This part carries the cable chain that follows a robot's carriage along its beam. 300 a year, indoors, in a moulding hall.

Measure x from the end wall of a switch box toward the beam's free end, y outward from the beam's rear face, z up from the beam's underside.
- The beam's wall is 4.5 mm steel, flat from z = 8 to 82, and can be tapped.
- The chain is 60 mm wide, centred on y = 92.5, and lies at z = 5. It rests as far out as x = 1,536, and its bow reaches 1,631.
- The chain's fixed end has two M4 holes at x = 570, y = 77.5 and 107.5.
- From there to the box the cables lie loose.
- A plastic end cap covers the beam from x = 1,596 outward and stands up to 8.5 mm proud of its rear face.
- Chain and cables weigh up to 3 kg a metre.

The load is small: 3 kg/m at 92.5 mm from the beam bends 1.9 mm sheet with less than 5 MPa. Length and straightness matter more, so I use a single L of DC01, laser-cut, bent once and powder-coated.

It runs from x = 1 to 1,630, which leaves 1 mm to the box and supports the chain over all its travel. The floor is 152.5 mm wide, 30 mm more than the chain's outer edge. The upright leg is 55 mm high and lies on the flat of the beam's wall, where six M4 screws at 300 mm pitch hold it.

A thread in 1.9 mm sheet would have under three turns, so the chain's two screws go into clinch nuts. At the free end I cut away the upright leg and a strip of floor. That leaves 4 mm to the cap's edge and 8 mm to its side, so the cap comes off with the shelf in place.

The model, in build123d:

```python
"""Shelf.

Here x runs the other way, from the beam's free end toward the box, whose end wall is at x = -470.
The beam's rear face is at y = 112.5 and its underside at z = 420.
"""

import math
from collections import namedtuple
from itertools import product as grid
from build123d import *

OVERALL = (2571, 1701, 1522)
GAUGE_14 = 1.9
BEAM_MID = -872
BEAM_W = 225
BEAM_Z1 = 510
CAP_R = 55
CAP_SKIRT = 36
CAP_HALF = 119
CAP_AT = OVERALL[0] / 2 - CAP_R
SHELF_X0, SHELF_Y, SHELF_Z = -2100, 265, 425
BOX_X0 = -470
Chain = namedtuple("Chain", "w h pitch r runs sides")
TRAVERSE_CHAIN = Chain(60, 28, 42, 81, (290, 670), (1, 1))
CHAIN_WALL = 1.5
CHAIN_PLATE = 30
TRAVERSE_CHAIN_Y = 205
CLINCH_HOLE = 5.4
UP = (0, 0, 1)
RIGHT = (1, 0, 0)
BACK = (0, 1, 0)
CUT = Mode.SUBTRACT
STANDING = (Align.CENTER, Align.CENTER, Align.MIN)
CLEAR = {2.9: 3.4, 3: 3.4, 4: 4.5, 5: 5.5, 6: 6.6, 8: 9, 12: 13.5}
SINK = {4: 8, 5: 9.5, 6: 11, 8: 14.5}
Screws = namedtuple("Screws", "standard m length grip places")


def both(size, about=0):
    return (about - size, about + size)


def frame(origin, z, x=None):
    return Plane(origin, x_dir=x, z_dir=z).location


def spots(way, *coordinates):
    """Places at every combination of the given x, y and z, each facing that way."""
    return [frame(p, way) for p in grid(*(c if isinstance(c, (tuple, list, range)) else [c] for c in coordinates))]


def on(frames, places):
    return [f * p for f in frames for p in places]


def outline(corners):
    """A face through corners (u, v) or (u, v, radius)."""
    ends, arcs = [], []
    for before, corner, after in zip(corners[-1:] + corners[:-1], corners, corners[1:] + corners[:1]):
        p = Vector(*corner[:2])
        if len(corner) < 3 or corner[2] <= 0:
            ends.append((p, p))
            continue
        a, b = (Vector(*before[:2]) - p).normalized(), (Vector(*after[:2]) - p).normalized()
        half = math.radians(a.get_angle(b)) / 2
        reach = corner[2] / math.tan(half)
        ends.append((p + a * reach, p + b * reach))
        arcs.append(Edge.make_three_point_arc(ends[-1][0], p + (a + b).normalized() * corner[2] * (1 / math.sin(half) - 1), ends[-1][1]))
    lines = [Edge.make_line(a[1], b[0]) for a, b in zip(ends, ends[1:] + ends[:1]) if (a[1] - b[0]).length > 1e-6]
    return Face(Wire(lines + arcs))


def shifted(corners, by, closed=True):
    """The corners of a path moved to its left; their radii follow."""
    points, moved = [Vector(*c[:2]) for c in corners], []
    for i, p in enumerate(points):
        a = (p - points[i - 1]).normalized() if closed or i else (points[1] - p).normalized()
        b = (points[(i + 1) % len(points)] - p).normalized() if closed or i < len(points) - 1 else a
        q = p + Vector(-a.Y - b.Y, a.X + b.X) * (by / (1 + a.dot(b)))
        moved.append((q.X, q.Y, corners[i][2] - math.copysign(1, a.cross(b).Z) * by) if len(corners[i]) > 2 else (q.X, q.Y))
    return moved


def folded(path, t):
    """The section of a sheet that lies to the left of the path, bent at its corners with an inside radius of t."""
    points = [Vector(*p) for p in path]
    bends = [(*p, 2 * t if (b - a).cross(c - b).Z > 0 else t) for p, a, b, c in zip(path[1:], points, points[1:], points[2:])]
    skin = [path[0], *bends, path[-1]]
    return skin + shifted(skin, t, closed=False)[::-1]


def rectangle(us, vs, r=0):
    return [(us[0], vs[0], r), (us[1], vs[0], r), (us[1], vs[1], r), (us[0], vs[1], r)]


def prism(axis, corners, span, mode=Mode.ADD):
    """Extrudes an outline along an axis; its corners give the other two coordinates in the order x, y, z."""
    plane, way = {"x": (Plane.YZ, RIGHT), "y": (Plane.XZ, BACK), "z": (Plane.XY, UP)}[axis]
    sketch = outline(corners) if isinstance(corners, list) else corners
    extrude(Pos(Vector(way) * span[0]) * plane.location * sketch, span[1] - span[0], dir=way, mode=mode)


def block(xs, ys, zs, r=0, mode=Mode.ADD):
    prism("z", rectangle(xs, ys, r), zs, mode)


def rod(d, zs, places=(Pos(),), mode=Mode.ADD):
    with Locations(*[p * Pos(0, 0, zs[0]) for p in places]):
        Cylinder(d / 2, zs[1] - zs[0], align=STANDING, mode=mode)


def drill(d, depth, places):
    rod(d, (-depth, 0), places, CUT)


def clearance(screws, sink=0):
    """Clearance holes through what the screws clamp; sink: the depth of a counterbore above the head's seat."""
    drill(CLEAR[screws.m], screws.grip, screws.places)
    if sink:
        rod(SINK[screws.m], (0, sink), screws.places, CUT)
    if screws.standard == "ISO10642":
        with Locations(*[p * Rot(180, 0, 0) for p in screws.places]):
            Cone(1.12 * screws.m, 0.5 * screws.m, 0.62 * screws.m, align=STANDING, mode=CUT)


def clinch_holes(screws, t):
    """Thin sheet is not tapped: it takes a self-clinching nut."""
    drill(CLINCH_HOLE, t, [p * Pos(0, 0, -screws.grip) for p in screws.places])


def button_screws(m, length, grip, places):
    return Screws("ISO7380", m, length, grip, places)


def carried(screws, frames):
    return screws._replace(places=on(frames, screws.places))


def chain_screws(chain, end, length, grip=CHAIN_WALL):
    """The two screws of a chain's fixed (0) or moving (1) end plate."""
    out = (2 * end - 1) * chain.sides[end]
    z = (2 * end - 1) * chain.r + out * (chain.h / 2 - CHAIN_WALL)
    return button_screws(4, length, grip, spots((0, 0, -out), chain.runs[end] + CHAIN_PLATE * 2 / 3, both(chain.w / 4), z))


SHELF_SCREWS = button_screws(4, 8, GAUGE_14, spots(BACK, range(SHELF_X0 + 65, BOX_X0, 300), BEAM_W / 2 + GAUGE_14, SHELF_Z + 40))
TRAVERSE_BOW = frame((-1350, TRAVERSE_CHAIN_Y, SHELF_Z + TRAVERSE_CHAIN.h / 2 + TRAVERSE_CHAIN.r), UP, RIGHT)
SHELF_CHAIN_SCREWS = carried(chain_screws(TRAVERSE_CHAIN, 0, 6), [TRAVERSE_BOW])

with BuildPart() as shelf:
    y, z = BEAM_W / 2, SHELF_Z - GAUGE_14
    prism("x", folded([(y, z + 55), (y, z), (SHELF_Y, z)], GAUGE_14), (SHELF_X0, BOX_X0 - 1))
    block((SHELF_X0 - 10, BEAM_MID - CAP_AT + CAP_SKIRT + 4), (0, CAP_HALF + 10), (z, BEAM_Z1), 4, CUT)
    clearance(SHELF_SCREWS)
    clinch_holes(SHELF_CHAIN_SCREWS, GAUGE_14)

result = shelf.part
```
